A winch's plastic hand grip spins on this bolt, which stands out from the crank arm.

- Arm: 5 mm thick with a 10.2 mm hole. An M10 lock nut, 11.4 mm high, goes behind it.
- Grip: 112 mm long. From its inner end, the first 4 mm has a 12.3 mm bore. Near the outer end, six ribs run on the bolt; their tips lie on a circle of 14.5 mm at 93 mm and 14.6 mm at 100 mm.
- The ribs end at 100 mm, and the bolt holds the grip there. Beyond is a recess 20.7 mm wide and 12 mm deep, in which the bolt must stay hidden.
- The grip needs 1 to 2 mm of end play when the nut is tight.
- It must be possible to hold the bolt still from the grip's end.
- Hand load: 220 N at mid-grip. Outdoors.
- 50,000 a year.

The hand bends the bolt with 220 N x 56 mm = 12.3 N m. A 12 mm shank sees 73 MPa. Even if the clamped joint opened, the M10 thread's core would see about 230 MPa, which hardened 23MnB4 carries.

I head it cold from wire and roll the thread: no chips, and no undercut allowed. The shank's end is the shoulder that clamps on the arm, so tightening the nut never pinches the grip. From shoulder to head is 101.5 mm, 1.5 mm more than the grip needs. The shoulder is only 0.9 mm wide round the hole, which I accept to keep the shank thin.

Near the head an 8 mm long neck of 14.1 mm fills the wider circle of the ribs. The 18 mm head catches the rib ends and is 6 mm high, well inside the recess. A 2.5 mm slot takes a screwdriver. The 18 mm thread passes arm and nut with 1.6 mm over.

The model, in FreeCAD:

```python
"""Grip bolt."""

import FreeCAD as App
import Part
from FreeCAD import Vector

grip_l = 112
grip_recess = 12
spindle_d, spindle_l, spindle_m, spindle_thread = 12, grip_l - grip_recess + 1.5, 10, 18
spindle_neck_d, spindle_neck_l = 14.1, 8
spindle_head_d, spindle_head_h, spindle_crown, spindle_slot_w, spindle_slot_h = 18, 6, 4, 2.5, 2.5

bolt = Part.makeCylinder(spindle_m / 2, spindle_thread, Vector(0, 0, -spindle_thread))  # M10
bottom_edge = min(bolt.Edges, key=lambda e: e.CenterOfMass.z)
bolt = bolt.makeChamfer(1, [bottom_edge])

spindle = Part.makeCylinder(spindle_d / 2, spindle_l)
neck = Part.makeCylinder(
    spindle_neck_d / 2, spindle_neck_l, Vector(0, 0, spindle_l - spindle_neck_l)
)

head = Part.makeCylinder(spindle_head_d / 2, spindle_head_h, Vector(0, 0, spindle_l))
top_edge = max(head.Edges, key=lambda e: e.CenterOfMass.z)
head = head.makeFillet(spindle_crown, [top_edge])

slot = Part.makeBox(
    spindle_head_d, spindle_slot_w, spindle_slot_h,
    Vector(-spindle_head_d / 2, -spindle_slot_w / 2, spindle_l + spindle_head_h - spindle_slot_h),
)

result = bolt.multiFuse([spindle, neck, head]).cut(slot).removeSplitter()
Part.show(result)
```
